This is the part of a walking robot that touches the floor. Datum: its lower pivot, x outward from the body, z up. The upper pivot is at (0, 20.5). At each one the shin sits in a 3.3 mm wide slot of a link and turns on a fixed nylon sleeve, 4.76 mm across.

The links come from the body side and swing at most 35 degrees below level and 50 above. The lower one is 16.4 mm deep from 6.5 mm inboard of its pivot, and must not strike the shin. The floor contact belongs 51.5 mm below the lower pivot and about 10 mm outside it. Nothing may stand more than 47 mm outside the pivots, or the robot won't fit its crate.

The foot takes 2 N upward and as much again sideways, in any direction, on desks and lino. Quantity: 180 a year.

Side loads come from every direction, so the shin is a T section: a 2.9 mm web for loads in the plane of the links, and a 2 mm flange, 14.6 mm wide, for loads across it. The flange tapers toward the foot as the bending falls. The neck of the lower lug, 5.8 x 2.9 mm, is worked harder: a side load twists it by 2 N x 51.5 mm, about 9 MPa in shear if the upper lug takes none.

The web also forms both lugs, with 0.4 mm of play in the slots and 5 mm reamed bores. Between and below the lugs it stands back to 6.8 mm outside the pivots. The lower link's corner, raised 50 degrees, comes only about 2.6 mm outside them.

It is a filament print that stands on the flat face of its upper flange. The lower flange then rises at about 55 degrees and needs no support. The knee reaches 26 mm out.

The part in build123d (millimetres):

```python
"""Shin. A T section: a web with two lugs behind a bent flange. Origin on the lower pivot."""

import math
from build123d import *

PIVOT_RISE = 20.5  # upper pivots above the lower ones
SLEEVE_SEAT = 5  # reamed: 0.24 of play, and 0.07 on the largest sleeve swollen by 1.5 % in damp air
EDGE_BREAK = 0.3
LUG_T = 2.9
LUG_R = 4
SHIN_TOP, SHIN_KNEE, SHIN_FOOT = (9.5, 21.5), (26, 1), (9.7, -49.5)  # from the lower pivot; the foot's centre
FOOT_R, FLANGE_T, FLANGE_W, FLANGE_CORNER, SHIN_BACK, WEB_BLEND = 2, 2, 14.6, 1.5, 6.8, 2.5
FLANGE_SLOPE = math.degrees(math.atan2(SHIN_TOP[1] - SHIN_KNEE[1], SHIN_KNEE[0] - SHIN_TOP[0]))
SHIN_LYING = Rot(0, 180 - FLANGE_SLOPE, 0)  # a shin is drawn as it is printed, the face of its upper flange down
TO_LEFT = Rot(-90, 0, 0)

side, front = Plane(SHIN_LYING * Plane.XZ.location), Plane(SHIN_LYING * Plane.YZ.location)
(top_x, top_z), (knee_x, knee_z), (foot_x, foot_z) = SHIN_TOP, SHIN_KNEE, SHIN_FOOT
toe = (foot_x + FOOT_R * 0.96, foot_z - FOOT_R * 0.28)
back_top = (top_x - FLANGE_T / math.sin(math.radians(FLANGE_SLOPE)), top_z)
with BuildPart() as shin:
    with BuildSketch(side):  # flange
        Polygon(toe, SHIN_KNEE, SHIN_TOP, back_top, (knee_x - FLANGE_T - 0.2, knee_z - 0.4), (toe[0] - FLANGE_T, toe[1]), align=None)
    extrude(amount=FLANGE_W / 2, both=True)
    with BuildSketch(front) as face:  # it tapers from the knee to the foot
        Polygon((LUG_T / 2, toe[1]), (FLANGE_W / 2, knee_z), (FLANGE_W / 2, top_z), (-FLANGE_W / 2, top_z), (-FLANGE_W / 2, knee_z), (-LUG_T / 2, toe[1]), align=None)
        fillet(face.vertices().group_by(Axis.Y)[-1], FLANGE_CORNER)
    extrude(amount=knee_x, mode=Mode.INTERSECT)
    with BuildSketch(side) as web:
        Polygon(
            toe, SHIN_KNEE, SHIN_TOP, back_top, (1, PIVOT_RISE + 3.5), (0, PIVOT_RISE - 3), (3, PIVOT_RISE - 3), (SHIN_BACK - 1.5, PIVOT_RISE - 5.5),
            (SHIN_BACK, 5.5), (3.5, 2.9), (0, 2.9), (0, -2.9), (3.5, -2.9), (SHIN_BACK, -5.5), (foot_x - FOOT_R, foot_z),
            align=None,
        )
        fillet(web.vertices().filter_by_position(Axis.X, LUG_R, SHIN_BACK), WEB_BLEND)
        with Locations(SHIN_FOOT):
            Circle(FOOT_R)
        with Locations((0, 0), (0, PIVOT_RISE)):
            Circle(LUG_R)
    extrude(amount=LUG_T / 2, both=True)
    with Locations(*[SHIN_LYING * Pos(0, LUG_T / 2, z) * TO_LEFT for z in (0, PIVOT_RISE)]):
        CounterSinkHole(SLEEVE_SEAT / 2, SLEEVE_SEAT / 2 + EDGE_BREAK, LUG_T, 90)

result = shin.part
```
